Two carbon strips, each 25 mm wide, form the top and bottom of a wing's spar. They need something between them that keeps them apart. The aircraft has two such spars, and we build 24 aircraft a year.

Distances are from the aircraft's centre. The space to fill starts at 258 mm, where the box for the wing joint ends in a fork 12 mm long with a slot 3.3 mm wide, and stops at 1300 mm with the strips. The clear height between the strips is about 16.5 mm at the start, 15 mm at 780 and 11 mm at the end, on a smooth curve. The strips are straight across, nearly level, and everything is glued.

In the hardest pull-out, bending squeezes the strips together with about 2 N per millimetre of length. A carbon wrap round the whole spar takes the shear. Foam fills the wing afterwards.

Since the wrap takes the shear, this web only has to resist crushing and hold the strips at the right height while they are glued. A flat strip on edge does both.

I cut it by laser from 3 mm plywood. Two newtons per millimetre on 3 mm is about 0.7 MPa, little for plywood, and 3 mm is still wide enough to stand straight and give the strips a glue line. A solid filler 25 mm wide would do the same work at eight times the weight.

The web is 1,042 mm long. Its two edges are smooth curves taken from the strips' inner faces, less 0.05 mm each for glue, so the strips bend to the right line as they go on. The height is set by the tighter of the web's two faces, so neither edge holds a strip off. The inboard end stays plain and slides into the fork.

CAD program (CadQuery, mm):

```python
"""Shear web. Holds the caps apart, inside the wrap. Drawn flat: x from the aircraft's centre, y up, z through its thickness"""

import math
import cadquery as cq

BOND = 0.195  # glue line under a skin
PLY = 3
WING = [  # x, leading edge, trailing edge
    (40, -12, -256),
    (400, -16, -252),
    (780, -23, -246),
    (1100, -33, -238),
    (1300, -47, -227),
    (1450, -66, -213),
    (1540, -88, -201),
    (1580, -113, -194),
    (1596, -141, -190),
    (1602, -164, -188),
]
WING_WALL = 0.48
WING_BULGE = (0.16, 0.058)
EDGE_LAND = 0.4
SPAR_Y, SPAR_END, CAP, WRAP = -92, 1300, (25, 1.2), 0.4
JOINER_END = 254


def steps(a, b, count):
    return [a + (b - a) * k / count for k in range(count + 1)]


def along(rows, s):
    """The row at station s, on curves that pass through the given rows and never overshoot them."""
    k = max(min(sum(r[0] <= s for r in rows), len(rows) - 1), 1) - 1
    step = rows[k + 1][0] - rows[k][0]
    t, out = (s - rows[k][0]) / step, []
    for c in range(1, len(rows[0])):
        rate = [(rows[i + 1][c] - rows[i][c]) / (rows[i + 1][0] - rows[i][0]) for i in (max(k - 1, 0), k, min(k + 1, len(rows) - 2))]
        p, q = (2 * a * b / (a + b) * step if a * b > 0 else 0 for a, b in zip(rate, rate[1:]))
        out.append((1 + 2 * t) * (1 - t) ** 2 * rows[k][c] + t * (1 - t) ** 2 * p + t * t * (3 - 2 * t) * rows[k + 1][c] + t * t * (t - 1) * q)
    return out


def aerofoil(rows, bulges, wall):
    """The two forms of a flying surface: its deep side, and its flat side, which carries the hinges."""

    def deep(x, t):
        lead, trail = along(rows, abs(x))
        c = t * t
        return lead + (trail - lead) * c, (lead - trail) * bulges[0] * t * (1 - c) * (1 + 0.35 * c) + EDGE_LAND * c

    def flat(x, t):
        lead, trail = along(rows, abs(x))
        c = t * t
        return lead + (trail - lead) * c, (lead - trail) * bulges[1] * t * max(1 - (c / 0.64) ** 2, 0) ** 2 + wall * (1 - max(1 - t / 0.5, 0) ** 3)

    return deep, flat


wing_top, wing_bottom = aerofoil(WING, WING_BULGE, WING_WALL)


def sunk(form, s, t, depth):
    """The point that lies depth under the form's surface, in the plane of station s."""
    (u, h), (u0, h0), (u1, h1) = form(s, t), form(s, max(t - 0.001, 0)), form(s, min(t + 0.001, 1))
    if not depth:
        return u, h
    size = math.copysign(math.hypot(u1 - u0, h1 - h0), form(s, 1)[0] - form(s, 0)[0])
    nu, nh = (h1 - h0) / size, (u0 - u1) / size
    (ua, ha), (ub, hb) = form(s - 0.5, t), form(s + 0.5, t)
    depth *= min(math.hypot(1, (ub - ua) * nu + (hb - ha) * nh), 2.2)
    return u + depth * nu, h + depth * nh


def turning(test, a, b):
    """Where test turns true, between a (false) and b (true)."""
    for _ in range(24):
        a, b = (a, (a + b) / 2) if test((a + b) / 2) else ((a + b) / 2, b)
    return b


def span_of(form, s, depth):
    """The part of a section that still stands over the parting plane at that depth."""
    above = lambda t: sunk(form, s, t, depth)[1] > -1e-6
    ts = [k / 50 for k in range(51) if above(k / 50)]
    return ts[0] and turning(above, ts[0] - 0.02, ts[0]), 1 if ts[-1] == 1 else turning(above, ts[-1] + 0.02, ts[-1])


def height(form, s, u, depth=0):
    """How high the form stands at u, depth under its surface."""
    a, b = span_of(form, s, depth)
    way = form(s, 1)[0] - form(s, 0)[0]
    return sunk(form, s, turning(lambda t: (sunk(form, s, t, depth)[0] - u) * way > 0, a, b), depth)[1]


def roof(x, y):
    """The height of the glue line under the deep skin."""
    return height(wing_top, x, y, WING_WALL + BOND)


def floor(x, y):
    """The height of the glue line on the flat skin."""
    under = height(wing_bottom, x, y, WING_WALL + BOND)
    return -under if under > 0.001 else WING_WALL + BOND - height(wing_bottom, x, y)


def about(middle, size):
    return middle - size / 2, middle + size / 2


BOX_END = JOINER_END + 4


def cap_face(level, x, y, inward):
    """The height of a spar cap's face: it lies flat across, from edge to edge, under the wrap."""
    (y0, y1), side = about(SPAR_Y, CAP[0]), 1 if level is roof else -1
    a, b = level(x, y0), level(x, y1)
    return a + (b - a) * (y - y0) / CAP[0] - side * (inward + WRAP - 0.015)


def strip_between(xs, low, high, thickness):
    """A flat web or rib between two curves."""
    top, bottom = [(x, high(x)) for x in xs], [(x, low(x)) for x in xs]
    return (
        cq.Workplane("XY")
        .moveTo(*bottom[0])
        .spline(bottom[1:], includeCurrent=True)
        .lineTo(*top[-1])
        .spline(top[-2::-1], includeCurrent=True)
        .close()
        .extrude(thickness / 2, both=True)
    )


ys = about(SPAR_Y, PLY)
low = lambda x: max(cap_face(floor, x, y, CAP[1] + 0.05) for y in ys)
high = lambda x: min(cap_face(roof, x, y, CAP[1] + 0.05) for y in ys)

result = strip_between(steps(BOX_END + 0.1, SPAR_END, 14), low, high, PLY)
```
